All controls of a vehicle are to be wired on the bench and hung in the cabinet as one unit. Design what they are mounted on, for 60 vehicles a year. x is from the centreline, z from the floor.

It hangs on two painted steel posts, by six M5 standoffs, 10 mm long, at x ±150, z 470, 785 and 980. The devices, about 10 kg with cables:
- three drives at x −140, −45 and 50, z 378: M4, 148 apart upright
- two 35 mm rails at z 555 and 700: M4, 398 apart
- a computer at x 0, z 890: M4, 70 × 118
- a switch plate at x 152, z 320: M4, 33 × 50
- a circuit board at x 153, z 398: M3, 80 × 70

A bundle of cables, 72 wide and 32 high, comes through from behind at x −80, z 792. The space is free for x ±320 and z 240 to 1,100. The devices need a good earth.

Devices are screwed on and changed from the front, while the back is out of reach once the panel hangs. So every fixing is a nut pressed into the sheet: 18 of M4 and four of M3. They stand no more than 2 mm out behind, well inside the 10 mm gap.

The panel is one flat sheet, 420 × 715 mm, laser cut from 2.28 mm galvanised steel. It needs no bends, as six screws hold it to stiff posts. The zinc stays bare: it protects the steel in a dry cabinet and gives the devices a metal contact to the panel, which paint would break. The posts are painted, though, and the screws and standoffs alone are no sure earth: a copper braid must run from under the head of one of the six screws to bare metal on the frame.

The outline just takes in the 410 mm rails and all other devices, and leaves 110 mm free on each side for cables to pass round. The window for the bundle is 88 × 54 mm with 10 mm corners, which leaves room for a rubber strip on its edge. Six plain 5.5 mm holes go over the standoffs.

The part in FreeCAD (millimetres):

```python
"""Electrical panel, drawn lying: y is the height above the floor (the brief's z), and the front face is on z = 0."""

import FreeCAD as App
import Part
from FreeCAD import Vector

GAUGE_13 = 2.28
CLEAR = {3: 3.4, 4: 4.5, 5: 5.5, 6: 6.6, 8: 9, 10: 11}
CLINCH = {3: (4.2, 6.3, 1.5), 4: (5.4, 7.9, 2), 5: (6.4, 8.7, 2)}  # hole, body, height
COVER_Z = 890
MAST_X = 150
PANEL_HALF = 210
PANEL_Z = (285, 1000)
PANEL_ROWS = (470, 785, 980)
PANEL_PORT, PANEL_WINDOW = (-80, 792), (88, 54, 10)
DRIVES_X = (-140, -45, 50)
DRIVES_Z = 378
DRIVE_HOLES = 148
BOARD_AT = (153, 398)
BOARD_HOLES = (80, 70)
COMPUTER_AT = (0, COVER_Z)
COMPUTER_HOLES = (70, 118)
SERVICE_AT = (152, 320)
SERVICE_HOLES = (33, 50)
DIN_Z = (555, 700)
DIN_HOLES = 398
SIDES = (-1, 1)


def grid(dx, dy, nx=2, ny=2, middle=(0, 0)):
    return [(middle[0] + dx * (i - (nx - 1) / 2), middle[1] + dy * (k - (ny - 1) / 2)) for i in range(nx) for k in range(ny)]


def rounded_plate(width, height, radius, middle):
    """A plate of the panel's gauge with round corners, its front on z = 0."""
    corner = Vector(middle[0] - width / 2, middle[1] - height / 2, -GAUGE_13)
    box = Part.makeBox(width, height, GAUGE_13, corner)
    upright = [e for e in box.Edges if e.BoundBox.ZLength > GAUGE_13 / 2]
    return box.makeFillet(radius, upright)


def holes(d, spots):
    """Cutters for round holes through the panel."""
    return [Part.makeCylinder(d / 2, GAUGE_13 + 2, Vector(x, y, -GAUGE_13 - 1)) for x, y in spots]


PANEL_SCREWS = [(s * MAST_X, z) for s in SIDES for z in PANEL_ROWS]
DRIVE_SCREWS = [p for x in DRIVES_X for p in grid(0, DRIVE_HOLES, 1, 2, (x, DRIVES_Z))]
COMPUTER_SCREWS = grid(*COMPUTER_HOLES, middle=COMPUTER_AT)
DIN_SCREWS = [(s * DIN_HOLES / 2, z) for z in DIN_Z for s in SIDES]
SERVICE_SCREWS = grid(*SERVICE_HOLES, middle=SERVICE_AT)
PANEL_NUTS = DRIVE_SCREWS + COMPUTER_SCREWS + SERVICE_SCREWS + DIN_SCREWS
BOARD_SCREWS = grid(*BOARD_HOLES, middle=BOARD_AT)


def make_electrical_panel():
    panel = rounded_plate(2 * PANEL_HALF, PANEL_Z[1] - PANEL_Z[0], 8, (0, sum(PANEL_Z) / 2))
    panel = panel.cut(rounded_plate(*PANEL_WINDOW, PANEL_PORT))
    cutters = holes(CLEAR[5], PANEL_SCREWS)
    cutters += holes(CLINCH[4][0], PANEL_NUTS)
    cutters += holes(CLINCH[3][0], BOARD_SCREWS)
    return panel.cut(cutters)


result = make_electrical_panel()
Part.show(result)
```
